- Shows a robot's state as a glowing band round the end of its wrist.
- Datum: a ledge on the white wrist cover; up is outward.
- Inside the ledge the cover has a round well, 75.2 mm across at the ledge and narrowing slightly. Its floor is 6 mm down.
- On one side a bridge of the cover, 32 mm wide, rises 4.9 mm above the ledge, outside the well.
- The lights sit on a 56 mm board in the well, its top 1.8 mm below the ledge.
- A 78 mm cap rests on the ring. Its O-ring, 1.5 mm cord in a groove 69.7 mm across, must seal 1.1 mm below the cap's seat. Two hooks, 73.1 mm across their tips, catch by a slope that runs from 8.4 mm below that seat, at 71.7 mm across, to 8.8 mm at the tips.
- The wrist's skin is about 79.5 mm across here. Splashes, knocks. 800 a year.

Three jobs meet here: pass light, seal the cap and hold its hooks. Tinted PC passes light and is tough enough for a snap, and the shape suits moulding.

The visible band is 5 mm high and tapers from 79.4 to 78.4 mm across, close to the wrist's skin. Below the ledge a 3.5 mm skirt drops into the well with about 0.1 mm all round for adhesive. It ends 2.5 mm above the floor, which leaves the hooks room to catch under it. Their 73.1 mm tips overlap its 72.2 mm bore by almost 0.5 mm a side, and their slope passes its lower edge with 0.05 mm to spare.

The bore at the seal is 72 mm. The O-ring has 1.15 mm between groove and bore, a squeeze of 23%. A small bevel at the top leads it in.

Where the bridge rises I cut back only the outside, over 32.2 mm. A wall about 1.5 mm thick stays behind it, so the seal's bore remains a full circle.

The model, in CadQuery:

```python
"""Light ring."""

import math
import cadquery as cq

COLLAR_R = 37.6
CAP_NOTCH = 35  # degrees from X to the middle of the cover's bridge, clockwise seen from outside
LIGHT_HEIGHT = 5
LIGHT_GAP = 32  # width of the bridge, which rises outside the ring's wall

ring = (
    cq.Workplane("XZ")
    .polyline([
        (COLLAR_R - 0.1, 0),
        (COLLAR_R - 0.2, -3.5),
        (36.08, -3.5),
        (36, LIGHT_HEIGHT - 0.5),
        (36.3, LIGHT_HEIGHT),
        (39.2, LIGHT_HEIGHT),
        (39.7, 0),
    ])
    .close()
    .revolve(360, (0, 0, 0), (0, 1, 0))
)

rebate = (
    cq.Workplane("XZ")
    .polyline([
        (COLLAR_R - 0.1, 0),
        (45, 0),
        (45, LIGHT_HEIGHT + 1),
        (COLLAR_R - 0.2, LIGHT_HEIGHT + 1),
    ])
    .close()
    .revolve(360, (0, 0, 0), (0, 1, 0))
)

# the bridge's gap, wider by a draft of 1 degree towards the top
z0, z1 = -1, LIGHT_HEIGHT + 2
r0 = (LIGHT_GAP + 0.2) / 2
r1 = r0 + (z1 - z0) * math.tan(math.radians(1))
gap = (
    cq.Workplane("YZ")
    .workplane(offset=20)
    .polyline([(-r0, z0), (r0, z0), (r1, z1), (-r1, z1)])
    .close()
    .extrude(30)
    .rotate((0, 0, 0), (0, 0, 1), -CAP_NOTCH)
)

result = ring.cut(rebate.intersect(gap))
```
